- Fixed hub of a drone's rotor motor: it holds the stator and both shaft bearings, and bolts to the motor pod.
- Datum: mounting face z = 0, z up the rotor's axis.
- Pod floor: flat, with a 22 mm centre opening. Four M4 screws on a 31 mm circle come up from below and reach z = 7.5.
- Bearings: 6801 (12 × 21 × 5 mm), one flush with z = 0, one flush with z = 19. Their outer rings must sit tight, because the inner rings slide to set the preload.
- Stator: bore 40 mm, 10 mm high, lower face at z = 7. Its windings leave 57 mm of diameter free below it.
- Load: 82 N of thrust upward, 2.5 N m of torque, 3,300 rpm.
- It flies, so mass counts. Light rain.
- 150 a year.

Everything here depends on two bearing seats in line with each other and with the stator. Turning from aluminium bar gives that, with both seats bored to M7 size, 20.99 mm. Between them the bore is 19 mm, which leaves a 1 mm shoulder for each outer ring. The lower bearing pushes up against its shoulder, so the 82 N of thrust goes straight into metal.

The M7 seats alone do not keep the outer rings tight. At 20.99 mm they squeeze a ring by 0.001 to 0.010 mm, and aluminium outgrows the steel ring by about 0.01 mm when the motor warms by 40 K. Both outer rings therefore go in with retaining compound, kept clear of the balls. It holds each ring to its seat when the aluminium grows, and cures before the shaft goes in.

The outside is 39.95 mm where the stator is bonded on. Below z = 7 it widens to a 43 mm flange, and the 1.5 mm step sets the stator's height.

Four M4 threads, 9 mm deep, take the pod's screws with 7.5 mm engaged.

Between them, eight 6 mm holes run the full height. The pod's floor closes them from below, so they pass no air; they save about 12 g a motor. They leave 2 mm of wall to the bearing seats and 1.5 mm to the outside.

CAD program (CadQuery, mm):

```python
"""Motor base."""

import math
import cadquery as cq

SIDES = (-1, 1)
PITCH = {2.5: 0.45, 3: 0.5, 4: 0.7, 6: 1.0, 8: 0.75, 10: 1.0}  # M8 and M10 are fine threads


def sin(a):
    return math.sin(math.radians(a))


def cos(a):
    return math.cos(math.radians(a))


def polar(r, a):
    return r * cos(a), r * sin(a)


def ring(r, count, first=0):
    return [polar(r, first + k * 360 / count) for k in range(count)]


MOTOR_SCREWS = ring(15.5, 4, 45)
BASE_H, BASE_D, BASE_SHOULDER, BASE_VENTS, BASE_VENT_D = 19, 43, 7, [p for s in SIDES for p in ring(15.5, 4, s * 14)], 6
BEARING_D = 21
BEARING_W = 5
STATOR_BORE = 40
BASE_SPIGOT_R = STATOR_BORE / 2 - 0.025
BASE_OUT = [
    (BASE_D / 2 - 0.4, 0),
    (BASE_D / 2, 0.4),
    (BASE_D / 2, BASE_SHOULDER),
    (BASE_SPIGOT_R, BASE_SHOULDER),
    (BASE_SPIGOT_R, BASE_H - 0.5),
    (BASE_SPIGOT_R - 0.5, BASE_H),
]
BASE_SEAT_R = BEARING_D / 2 - 0.005  # M7; the outer rings go in with retaining compound
BASE_IN = [
    (BASE_SEAT_R + 0.3, 0),
    (BASE_SEAT_R, 0.3),
    (BASE_SEAT_R, BEARING_W),
    (9.5, BEARING_W),
    (9.5, BASE_H - BEARING_W),
    (BASE_SEAT_R, BASE_H - BEARING_W),
    (BASE_SEAT_R, BASE_H - 0.3),
    (BASE_SEAT_R + 0.3, BASE_H),
]


def tapped(d, depth):
    """A blind thread above z = 0, drilled three pitches deeper."""
    return (
        cq.Workplane("XY")
        .pushPoints(MOTOR_SCREWS)
        .circle(d / 2)
        .extrude(depth)
        .pushPoints(MOTOR_SCREWS)
        .circle((d - PITCH[d]) / 2)
        .extrude(depth + 3 * PITCH[d])
    )


vents = cq.Workplane("XY").pushPoints(BASE_VENTS).circle(BASE_VENT_D / 2).extrude(BASE_H)

base = (
    cq.Workplane("XZ")
    .polyline([*BASE_OUT, *BASE_IN[::-1]])
    .close()
    .revolve(360, (0, 0), (0, 1))
    .cut(tapped(4, 9))
    .cut(vents)
)

result = base
```
